Needed 96 times a year: the transverse member of a 50 t vehicle's welded frame. Heights are from the floor and y from the centreline. It joins the deck at 730 and the side walls at y ±1,388, and crosses two 20 mm longitudinal webs at y ±330 that run from 390 to 730. A bottom flange lies at 390, out to y ±380. Wheel units push up with 47 kN at y ±880, while the die may rest over the longitudinal webs; beyond y ±480 the units sweep up to 430. Cables and hoses pass between y ±236 from 478 to 650, and in bundles of up to 30 mm at y ±1,060 and ±1,300, height 685. Valve blocks hang on M10 screws 90 apart, centred at y ±1,190, height 510.

The web is one piece across the vehicle, laser-cut from 20 mm S355, so the wheel loads need no butt joint. It is 2,776 mm long. Its lower edge stays at 450 outboard, 20 mm above the wheel units, and slopes down to the flange at 390 in the middle.

It crosses each longitudinal web in a half lap, with a slot from below up to 560. The slots are 23 mm wide because rolled 20 mm plate can be over-thick. The lap is the weak section: 47 kN · 550 mm = 26 kN m on 170 mm of height gives 26 · 10⁶/(20 · 170²/6) = 270 MPa, against 345 at yield. That leaves out the deck, which is welded on top.

A 500 × 200 mm window with 50 mm corners passes the main cables and hoses. Four 40 mm holes take the outer bundles, with room for a lining. The valve blocks screw into M10 threads in the plate.

CAD program (build123d, mm):

```python
"""Cross web. Here x runs across the vehicle from its centreline (y in the text above), and y is the height from the floor."""

from build123d import *

def pair(a, x=0, y=0):
    """Two places a apart along x."""
    return [(x - a / 2, y), (x + a / 2, y)]


HEIGHT = 750
UNDERSIDE = 370
WIDTH = 2800
BAND_T, PLATE_T = 12, 20
BAND_H = HEIGHT - UNDERSIDE
INNER_Y = WIDTH / 2 - BAND_T
CEILING, FLOOR_TOP = HEIGHT - PLATE_T, UNDERSIDE + PLATE_T
WEB_BOTTOM = 450
SPINE_Y = 330
SPINE_W = 760
LAP_Z, LAP_PLAY = 560, 3  # the webs cross in half laps, which take plate to EN 10029 class A (19.4 to 21.3)
TRUNK = (500, 200, 560)  # cable window of the cross webs: width, height, middle
WAY_Z, WAY_D, RIM_WAY_Y, HOSE_WAY_Y = 685, 40, 1300, 1060  # cable ways under the deck
TRUNK_R = 50
VALVE_Y = 1190
VALVE_Z = 510
VALVE_SCREWS = pair(90)


def outline(*points):
    """A closed polygon; a third number rounds that corner, or chamfers it if it is negative."""
    with BuildSketch() as sketch:
        with BuildLine():
            Polyline(*[p[:2] for p in points], close=True)
        make_face()
        for x, y, size in [p for p in points if len(p) > 2]:
            corner = sketch.vertices().sort_by_distance((x, y, 0))[0]
            fillet(corner, size) if size > 0 else chamfer(corner, -size)
    return sketch.sketch


def circles(d, places):
    """Holes in a sketch."""
    with Locations(*places):
        Circle(d / 2, mode=Mode.SUBTRACT)


def windows(length, width, radius, places):
    with Locations(*places):
        RectangleRounded(length, width, radius, mode=Mode.SUBTRACT)


def shifted(places, *origins):
    """A hole pattern, repeated about each origin."""
    return [(x + a, y + b) for a, b in origins for x, y in places]


VALVE_THREADS = shifted(VALVE_SCREWS, (-VALVE_Y, VALVE_Z), (VALVE_Y, VALVE_Z))

with BuildPart() as web:
    with BuildSketch():
        add(outline((-INNER_Y, CEILING), (-INNER_Y, WEB_BOTTOM), (-SPINE_W / 2 - 100, WEB_BOTTOM), (-SPINE_W / 2 + 10, FLOOR_TOP),
                    (SPINE_W / 2 - 10, FLOOR_TOP), (SPINE_W / 2 + 100, WEB_BOTTOM), (INNER_Y, WEB_BOTTOM), (INNER_Y, CEILING)))
        with Locations(*pair(2 * SPINE_Y, 0, LAP_Z)):
            Rectangle(PLATE_T + LAP_PLAY, BAND_H, align=(Align.CENTER, Align.MAX), mode=Mode.SUBTRACT)
        windows(TRUNK[0], TRUNK[1], TRUNK_R, [(0, TRUNK[2])])
        circles(WAY_D, pair(2 * RIM_WAY_Y, 0, WAY_Z) + pair(2 * HOSE_WAY_Y, 0, WAY_Z))
        circles(10, VALVE_THREADS)
    extrude(amount=PLATE_T)

result = web.part
```
